- One of two side members that join an elbow shaft to a prosthetic forearm. 200 a year.
- Datum: elbow axis; x along the forearm, y up; distances across from the arm's middle plane.
- Shaft: 13 mm hexagon, one flat facing 17.5° above x; no play allowed.
- O-ring 24 x 1.5 round the axis, 18.5 to 20.3 mm across.
- Balance unit seats at 20.5 across; forearm cover at 24.5, sliding on from below.
- Balance unit: M3 screws at (54.5, -19) and (68, -11), 4 mm axle at (57.5, -26), 6 mm arbor at (93.5, -14.5). Its loose 4 mm roller pin at (22, -29.3) is kept in by the arm's inner face.
- Cover: M3 screws at (79, -6), (102.5, -4.5), and at radius 16 at 45°, 150° and 255°.
- Five leads, up to 1.6 mm thick, come out of the shaft toward 317.5° and must reach the top edge near x = 42.
- Load: 32.5 N m, half the elbow's. Splashed with water.

Seat and cover leave 4 mm of thickness, and the leads have to cross within it. A channel 8.2 wide and 1.9 deep in the outer face takes all five side by side, so the cover slides over them. It leaves 2.1 mm of metal.

The weakest section is near x = 40, where the channel takes the upper half of a beam about 18 mm deep. There 32.5 N m gives roughly 250 MPa, half of what 7075-T6 yields at. A softer alloy such as 6061 would be close to its limit.

The arm is milled from plate in two set-ups and anodised. A disc of 24.3 mm radius surrounds the shaft and runs into the beam, which ends at x = 108. On the inner side a 24 mm hub, 2.8 high, gives the O-ring a metal seat and lengthens the hexagon to 6.8 mm. The hexagon is broached 0.03 under size for a press fit. Water could still pass its corners and the leads, so the arm goes on with a sealant, and the leads are potted in the shaft. Cover screws have M3 threads; the balance unit's screws are countersunk flush.

The model, in build123d:

```python
"""Inner arm. Its outer face, 24.5 across, lies on z = 0, and z runs inward. The leads lie below that face, so that the forearm cover slides over them."""

import functools
import math
from build123d import *

FLEXION = 72.5
OUTER_HEX = 16
INNER_HEX = 13
HEX_TIGHT = 0.03
WIRE_ANGLE = 300
EAR_R = 24.7
EAR_SCREW_R, EAR_SCREW_ANGLES = 16, (45, 150, 255)
ARM_IN, ARM_OUT, ARM_HUB_D, ARM_HUB_IN = 20.5, 24.5, 24, 17.7
CHANNEL, CHANNEL_W, CHANNEL_DEPTH = [(0, 0), (22.5, -20.5), (36, -20.5), (49, -5)], 8.2, 1.9  # for the harness, in the inner arm
ARM_BEAM = [(10, -13), (44, -13, 8), (73, 1, 8), (108, 1, 5), (108, -23, 5), (96, -29, 10), (20, -31.5, 10), (0, -20)]
CASE_SCREWS = [(54.5, -19), (68, -11)]
SADDLE_SCREWS = [(79, -6), (102.5, -4.5)]
SHEAVE_AT = (57.5, -26)
SHEAVE_AXLE = 4
BARREL_AT = (93.5, -14.5)
TIGHT = 0.02  # a dowel's hole is this much under its size
Z = Vector(0, 0, 1)
PITCH = {2: 0.4, 2.5: 0.45, 3: 0.5, 3.5: 0.6, 4: 0.7, 6: 0.5}  # M6 is a fine thread, not used here


def polar(r, angle, centre=(0, 0)):
    return centre[0] + r * math.cos(math.radians(angle)), centre[1] + r * math.sin(math.radians(angle))


def corners(points):
    """The corners of a profile whose points may carry a chamfer."""
    out = []
    for before, point, after in zip(points[-1:] + points[:-1], points, points[1:] + points[:1]):
        if len(point) == 2:
            out.append(point)
        else:
            out += [tuple(p + (q - p) * point[2] / math.dist(point[:2], other[:2]) for p, q in zip(point[:2], other)) for other in (before, after)]
    return out


def profile(points):
    """Half a section through a turned piece."""
    return Face(Wire.make_polygon([(r, 0, z) for r, z in corners(points)]))


def outline(points, plane=Plane.XY):
    """A flat shape whose points may carry a corner radius."""
    area = sum(p[0] * q[1] - p[1] * q[0] for p, q in zip(points, points[1:] + points[:1]))
    face = Face(Wire.make_polygon([p[:2] for p in (points if area > 0 else points[::-1])]))
    for x, y, radius in (p for p in points if len(p) == 3):
        face = face.fillet_2d(radius, [face.vertices().sort_by_distance((x, y, 0))[0]])
    return plane * face


def belt(a, ra, b, rb):
    """Two circles and the tangents between them."""
    way = math.degrees(math.atan2(b[1] - a[1], b[0] - a[0]))
    side = math.degrees(math.acos((ra - rb) / math.dist(a, b)))
    p, q, r, s = polar(ra, way + side, a), polar(ra, way - side, a), polar(rb, way - side, b), polar(rb, way + side, b)
    return Face(Wire([Edge.make_three_point_arc(p, polar(ra, way + 180, a), q), Edge.make_line(q, r), Edge.make_three_point_arc(r, polar(rb, way, b), s), Edge.make_line(s, p)]))


def spun(points, start=(0, 0, 0), way=Z):
    return Plane(start, z_dir=way) * Solid.revolve(profile(points), 360, Axis.Z)


def remove(*solids):
    for solid in solids:
        add(solid, mode=Mode.SUBTRACT)


def hole(at, way, d, depth, tap=0, sink=0, ream=False):
    """A drilled hole; tap is the thread's length, sink the diameter of a countersink."""
    return dict(at=tuple(Vector(at)), way=tuple(Vector(way)), d=d, depth=depth, tap=tap, sink=sink, ream=ream)


def drill(holes):
    for h in holes:
        r = h["d"] / 2
        core = r - PITCH[h["d"]] / 2 if h["tap"] else r
        mouth = [(h["sink"] / 2, 0), (r, h["sink"] / 2 - r)] if h["sink"] else [(r, 0)]
        thread = [(r, h["tap"]), (core, h["tap"])] if h["tap"] else []
        remove(spun([(0, 0), *mouth, *thread, (core, h["depth"]), (0, h["depth"] + 0.6 * core)], h["at"], h["way"]))


def hexagon(flats, turn=0):
    return [polar(flats / math.sqrt(3), turn + 30 + 60 * k) for k in range(6)]


EAR_SCREWS = [polar(EAR_SCREW_R, a) for a in EAR_SCREW_ANGLES]
ARM_T, ARM_HUB = ARM_OUT - ARM_IN, ARM_IN - ARM_HUB_IN
ARM_FLATS = {1: OUTER_HEX - HEX_TIGHT, -1: INNER_HEX - HEX_TIGHT}
GROOVE_WAY = WIRE_ANGLE + 90 - FLEXION


@functools.cache
def arm_outline():
    with BuildSketch() as sketch:
        Circle(EAR_R - 0.4)
        add(outline(ARM_BEAM))
        fillet(vertices().filter_by(lambda v: v.Y < -5 and abs(math.hypot(v.X, v.Y) - EAR_R + 0.4) < 0.01), 6)
    return sketch.sketch.face()


def arm_holes(side):
    """From the outer face, which lies on z = 0."""
    way = Z * -side
    return [*(hole((*p, 0), way, 3, 7, tap=5.5) for p in EAR_SCREWS + SADDLE_SCREWS),
            *(hole((*p, 0), way, 3.3, 6, sink=6.7) for p in CASE_SCREWS), hole((*SHEAVE_AT, 0), way, SHEAVE_AXLE - TIGHT, 6, ream=True), hole((*BARREL_AT, 0), way, 6, 6, ream=True)]


def arm_hexagon(side):
    return hexagon(ARM_FLATS[side], GROOVE_WAY)


def side_arm(side):
    way = Z * -side
    with BuildPart() as arm:
        extrude(arm_outline(), ARM_T, dir=way)
        add(spun([(0, ARM_T), (ARM_HUB_D / 2, ARM_T), (ARM_HUB_D / 2, ARM_T + ARM_HUB, 0.4), (0, ARM_T + ARM_HUB)], way=way))
        extrude(outline(arm_hexagon(side)), ARM_T + ARM_HUB, dir=way, mode=Mode.SUBTRACT)
        drill(arm_holes(side))
    return arm.part


def harness_channel():
    with BuildSketch() as sketch:
        add([belt(a, CHANNEL_W / 2, b, CHANNEL_W / 2) for a, b in zip(CHANNEL, CHANNEL[1:])])
    return sketch.sketch.face()


with BuildPart() as arm:
    add(side_arm(-1))
    extrude(harness_channel(), CHANNEL_DEPTH, dir=Z, mode=Mode.SUBTRACT)

result = arm.part
```
